One rod carries a gripper's piston, pulls its jaw and guides it. Positions count from the piston's middle, the jaw's side positive.
- Piston: 12 mm long at the rod, held endways at both faces.
- Guides: two lined 8 mm bushes and lip seals in a housing whose ends lie at ±38 at mid-stroke. Travel ±14 mm.
- Jaw: inner face at 57.5, with an 8 mm seat 18 deep. An M5 × 25 screw comes through the jaw and reaches 21.5 into the rod, tightened to 4 N m.
- The tail must stay through its seal, and may not pass −56.5, where a finger stands when shut.
- 264 N along the rod, 7.3 N m of bending.
- Coolant; 1,000 a year.

The tail must reach 38 + 14 = 52 and stay under 56.5, so it ends at 54.5. With 75.5 to the bottom of the jaw's seat, the rod is 130 long, in one piece.

Bending is worst at the jaw's face, where the M5 hole leaves a section modulus of 42 mm³: 7,300 / 42 = 174 MPa. Stainless 420 bar with a yield of 600 takes that, resists coolant, and can be induction hardened and ground to 7.97 for the seals.

The thread starts 14 mm down, below a 5.3 neck. The screw then stretches over a long shank and keeps its preload, with 7.5 mm of thread engaged. Two grooves, 7.6 across, take circlips against the piston's faces. Both ends taper by 0.4 over 1 mm to lead in the seals. A 4 mm hexagon socket in the tail holds the rod while its screw is tightened.

The part in build123d (millimetres):

```python
"""Piston rod. One piece through both bushes; z counts from the piston's middle, the jaw's end up."""

import math
from build123d import *

PITCH = {2.5: 0.45, 3: 0.5, 4: 0.7, 5: 0.8, 6: 1, 7: 1}
RUN_OUT = 2.5  # pitches of core hole under a blind thread
DRILL_POINT = 140
LEAD = 0.3  # lead-in chamfer
PLAY = 0.03  # running and locating fits, taken off the shaft
STROKE = 28  # each jaw
SHUT_GAP = 5.5  # housing to jaw when shut; it leaves 2 between the rod tails and the fingers
JAW_GAP = 8
BODY_L = 76
END = BODY_L / 2
ROD_SEAT = 18
PISTON_HUB = 6
ROD_D = 8
ROD_M = 5
ROD_NECK_D, ROD_NECK, ROD_THREAD = 5.3, 14, 23  # the thread lies deep, so the screw stretches over 17.5
TAIL_PROUD = 2.5  # beyond the housing when wide open
NOSE_L, NOSE = 1, 0.4  # lead-in for the seals
TAIL_KEY, TAIL_SOCKET, TAIL_PILOT = 4, 4, 5.5  # holds a rod while its screw is tightened
ROD_GROOVE_D, ROD_GROOVE_W = 7.6, 0.9  # DIN 471 8 x 0.8
ROD_CLIP = (0.8, 1.5, 3.2, 1.8)
OPENED = JAW_GAP - SHUT_GAP
PISTON_X = OPENED - STROKE / 2  # the piston's middle from the housing's, with the jaw JAW_GAP off the housing
JAW_X = END + JAW_GAP
ROD_END = JAW_X + ROD_SEAT - PISTON_X  # both from the piston's middle
TAIL_END = END + TAIL_PROUD + STROKE / 2
ROD_GROOVE_Z = PISTON_HUB + ROD_CLIP[0] / 2  # its middle
Z = Vector(0, 0, 1)
FOOT = (Align.CENTER, Align.CENTER, Align.MIN)


def point_length(d):
    return d / 2 / math.tan(math.radians(DRILL_POINT / 2))


def hole(at, way, d, depth, start=0, lead=0, pointed=False):
    """A round hole from start to depth, with a lead-in, and a flat floor or a drill's point."""
    mouth = Plane(at, z_dir=way)
    with Locations(mouth.offset(start)):
        Cylinder(d / 2, depth - start, align=FOOT, mode=Mode.SUBTRACT)
        if lead:
            Cone(d / 2 + lead, d / 2, lead, align=FOOT, mode=Mode.SUBTRACT)
    if pointed:
        with Locations(mouth.offset(depth)):
            Cone(d / 2, 0, point_length(d), align=FOOT, mode=Mode.SUBTRACT)


def tapped_hole(at, way, m, depth, core=None, lead=LEAD):
    hole(at, way, m - PITCH[m], core or depth + RUN_OUT * PITCH[m], pointed=True)
    hole(at, way, m, depth, lead=lead)


def groove(inner_d, outer_d, z, width):
    with BuildSketch(Plane.XZ) as section:
        with Locations((inner_d / 2, z)):
            Rectangle((outer_d - inner_d) / 2, width, align=Align.MIN)
    revolve(section.sketch, Axis.Z, mode=Mode.SUBTRACT)


def ground_rod(d, z0, z1):
    r = (d - PLAY) / 2
    with BuildSketch(Plane.XZ) as section:
        Polygon((0, z0), (r - NOSE, z0), (r, z0 + NOSE_L), (r, z1 - NOSE_L), (r - NOSE, z1), (0, z1), align=None)
    revolve(section.sketch, Axis.Z)


def hexagon_socket(z, key, depth):
    with BuildSketch(Plane.XY.offset(z)) as hexagon:
        RegularPolygon(key / 2, 6, major_radius=False)
    extrude(hexagon.sketch, -depth, mode=Mode.SUBTRACT)


def rod_ends():
    """The sunk thread in a rod's jaw end and the socket in its tail."""
    tapped_hole((0, 0, ROD_END), -Z, ROD_M, ROD_THREAD, lead=0)
    hole((0, 0, ROD_END), -Z, ROD_NECK_D, ROD_NECK, pointed=True)
    hole((0, 0, -TAIL_END), Z, TAIL_KEY, TAIL_PILOT, lead=NOSE, pointed=True)
    hexagon_socket(TAIL_SOCKET - TAIL_END, TAIL_KEY, TAIL_SOCKET)


with BuildPart() as rod:
    ground_rod(ROD_D, -TAIL_END, ROD_END)
    for z in (-ROD_GROOVE_Z, ROD_GROOVE_Z):
        groove(ROD_GROOVE_D, ROD_D, z - ROD_GROOVE_W / 2, ROD_GROOVE_W)
    rod_ends()

result = rod.part
```
